On one side of a robot's wrist, cables loop from a fixed connector to a hollow shaft that turns ±120°, and need a cover against knocks, dust and oil mist. Take the shaft's axis as zero and x toward the forearm. The flat housing face runs from x = -120 to 420 mm, is 196 mm wide round the shaft and narrows toward the far end, and has M6 threads at (-104, 0), (110, ±82) and (378, ±50). A motor's pocket, from which the cables reach the connector, opens in this face from x = 205 to 407 mm and is up to 148 mm wide; the cover must close it too. A gasket, 0.8 mm when squeezed, lies on it. The shaft's 90 mm collar stands 5 mm proud and its screw heads 13 mm, the connector (76 by 52 mm at x = 170) stands 24 mm proud, and the moving cables rise to 27.5 mm. Every gram hangs at the end of a 3 m arm. Yearly need: 400.

A light shell with a flat rim and varying height suits sand-cast A356; at 400 a year a pressing tool would not pay. Only the joint face and the holes are machined. Flanks and nose are hollowed from below together with the cables' room, and the cover weighs 2.7 kg. With a plain oblong hollow for the cables, 120 mm wide, the flanks beside it would be solid and about 40 mm thick, the nose solid too, and the whole would weigh 4.4 kg. A 16 mm rim is left along the outline, and a boss with the metal within 17 mm of each screw's axis, so that the hollow does not break into the 22 mm spot faces.

The cables set the height. The hollow is 28 mm deep, and with the gasket under it this leaves 1.3 mm over the highest cable. The roof is 6 mm, so the cover stands 34 mm high. The hollow follows the outside, 164 mm wide at the joint face, with at least 3° of draft so that the pattern leaves the sand. Toward the nose and under the scooped flanks it is shallower, so that at least 6 mm of roof stay there too. It covers collar and connector, and leaves the 16 mm rim for the gasket, which narrows to 9 mm only at the corners of the motor's pocket. The gasket's designer is asked to open it out to this rim and the bosses: an opening 120 mm wide would leave strips of some 23 mm loose beside the moving cables.

The outside follows the housing's outline and slopes inward, so that passing hoses slide off. Five M6 screws bear on 15 mm of metal in 22 mm spot faces. At the screw beyond the shaft, the plain oblong would leave a wall of only 1.8 mm to the spot face, too little for a sand casting: if it broke through, dust and oil mist would get in. The boss there leaves 6.8 mm, and still ends some 40 mm from the shaft's collar. At the two middle screws the flanks are scooped away, so that a key reaches the heads.

CAD program (build123d, mm):

```python
"""Cable cover. The shaft's axis is y; the joint face lies at y = -135, and the cover rises from it toward -y."""

import math
from collections import namedtuple
from functools import cache
from build123d import *

O = (0, 0)


def polar(radius, angle, centre=O):
    return centre[0] + radius * math.cos(math.radians(angle)), centre[1] + radius * math.sin(math.radians(angle))


def grid(du, dv, centre=O):
    return sorted({(centre[0] + a * du / 2, centre[1] + b * dv / 2) for a in (-1, 1) for b in (-1, 1)})


CABLE_FACE = -135
CABLE_SIDE = [(-22, 0, 98), (315, -76, 22), (402, -22, 18), (402, 22, 18), (315, 76, 22)]
CABLE_CROWN = [(-22, 0, 86), (300, -66, 20), (322, -20, 17), (322, 20, 17), (300, 66, 20)]
CLEAR = {3: 3.4, 4: 4.5, 5: 5.5, 6: 6.6, 8: 9, 10: 11, 12: 13.5, 16: 17.5, 24: 26}
Bolts = namedtuple("Bolts", "axis spots head joint d length depth", defaults=[None])
CABLE_COVER_BOLTS = Bolts("Y", [(-104, 0), *grid(0, 164, (110, 0)), *grid(0, 100, (378, 0))], CABLE_FACE - 15, CABLE_FACE, 6, 25)


def point(axis, spot, level):
    u, v = spot
    return Vector({"X": (level, u, v), "Y": (u, level, v), "Z": (u, v, level)}[axis])


def across(axis, level):
    return {"X": Plane.YZ.offset(level), "Y": Plane.XZ.offset(-level), "Z": Plane.XY.offset(level)}[axis]


def seat(axis, spot=O, level=0, way=1, turn=0):
    """A place whose z runs along the axis (way -1: against it), and whose x is turned by that angle."""
    return Plane(point(axis, spot, level), point(axis, polar(1, turn), 0), point(axis, O, math.copysign(1, way))).location


def hull(circles, inset=0):
    """The outline of a belt round circles (u, v, radius), given anticlockwise."""
    angles = [math.degrees(math.atan2(b[1] - a[1], b[0] - a[0]) - math.acos((a[2] - b[2]) / math.dist(a[:2], b[:2]))) for a, b in zip(circles, [*circles[1:], circles[0]])]
    with BuildSketch() as sketch:
        with BuildLine():
            for k, (here, there) in enumerate(zip(circles, [*circles[1:], circles[0]])):
                sweep_angle = (angles[k] - angles[k - 1]) % 360
                ThreePointArc(*(polar(here[2] - inset, angles[k - 1] + sweep_angle * f, here) for f in (0, 0.5, 1)))
                Line(polar(here[2] - inset, angles[k], here), polar(there[2] - inset, angles[k], there))
        make_face()
    return sketch.sketch


def oblong(width, height, radius=0, centre=O, turn=0):
    with BuildSketch() as sketch:
        with Locations(centre):
            RectangleRounded(width, height, radius, rotation=turn) if radius else Rectangle(width, height, rotation=turn)
    return sketch.sketch


def pad(sketch, axis, start, end, draft=0, edge=0, mode=Mode.ADD):
    """Extrudes a sketch from level to level, with draft, and rounds the far edge."""
    way = point(axis, O, math.copysign(1, end - start))
    face = (across(axis, start) * sketch).face()
    with BuildPart() as tool:
        extrude(face if face.normal_at().dot(way) > 0 else -face, amount=abs(end - start), taper=draft)
        if edge:
            fillet(tool.faces().sort_by(Axis((0, 0, 0), way))[-1].edges(), edge)
    add(tool.part, mode=mode)


def pocket(sketch, axis, start, end, draft=0, edge=0):
    pad(sketch, axis, start, end, draft, edge, Mode.SUBTRACT)


def blend(axis, *sections, mode=Mode.ADD):
    """A ruled loft through (level, sketch) pairs."""
    loft([(across(axis, level) * sketch).face() for level, sketch in sections], ruled=True, mode=mode)


def holes(axis, spots, d, start, end):
    with Locations(*[seat(axis, spot, min(start, end)) for spot in spots]):
        Cylinder(d / 2, abs(end - start), align=(Align.CENTER, Align.CENTER, Align.MIN), mode=Mode.SUBTRACT)


def cleared(b, sink_d=0, sink=0):
    """Clearance holes, with counterbores or spot faces over the heads."""
    holes(b.axis, b.spots, CLEAR[b.d], b.head, b.joint)
    if sink_d:
        holes(b.axis, b.spots, sink_d, b.head, b.head + math.copysign(sink, b.head - b.joint))


@cache
def cable_cover_body():
    with BuildPart() as cover:
        blend("Y", (CABLE_FACE, hull(CABLE_SIDE)), (CABLE_FACE - 18, hull(CABLE_SIDE, 1)), (CABLE_FACE - 34, hull(CABLE_CROWN)))
        for side in (-1, 1):
            pocket(oblong(150, 110, 34, (110, side * 111)), "Y", CABLE_FACE - 35, CABLE_FACE - 21, 42)
    return cover.part


def cable_cover_room():
    """One hollow for cables, flanks and nose, which follows the outside and leaves a boss round each screw."""
    with BuildPart() as room:
        blend("Y", (CABLE_FACE, hull(CABLE_SIDE, 16)), (CABLE_FACE - 14, hull(CABLE_SIDE, 17)), (CABLE_FACE - 28, hull(CABLE_CROWN, 7)))
        for side in (-1, 1):
            pocket(oblong(156, 116, 37, (110, side * 111)), "Y", CABLE_FACE - 29, CABLE_FACE - 15, 42)  # 6 mm of metal stay under the scoops
        for spot in CABLE_COVER_BOLTS.spots:
            pocket(oblong(37, 37, 15, spot), "Y", CABLE_FACE - 29, CABLE_FACE, 3)
    return room.part


body, room = cable_cover_body(), cable_cover_room()
with BuildPart() as cover:
    add(body)
    add(room, mode=Mode.SUBTRACT)
    cleared(CABLE_COVER_BOLTS, 22, 22)

result = cover.part
```
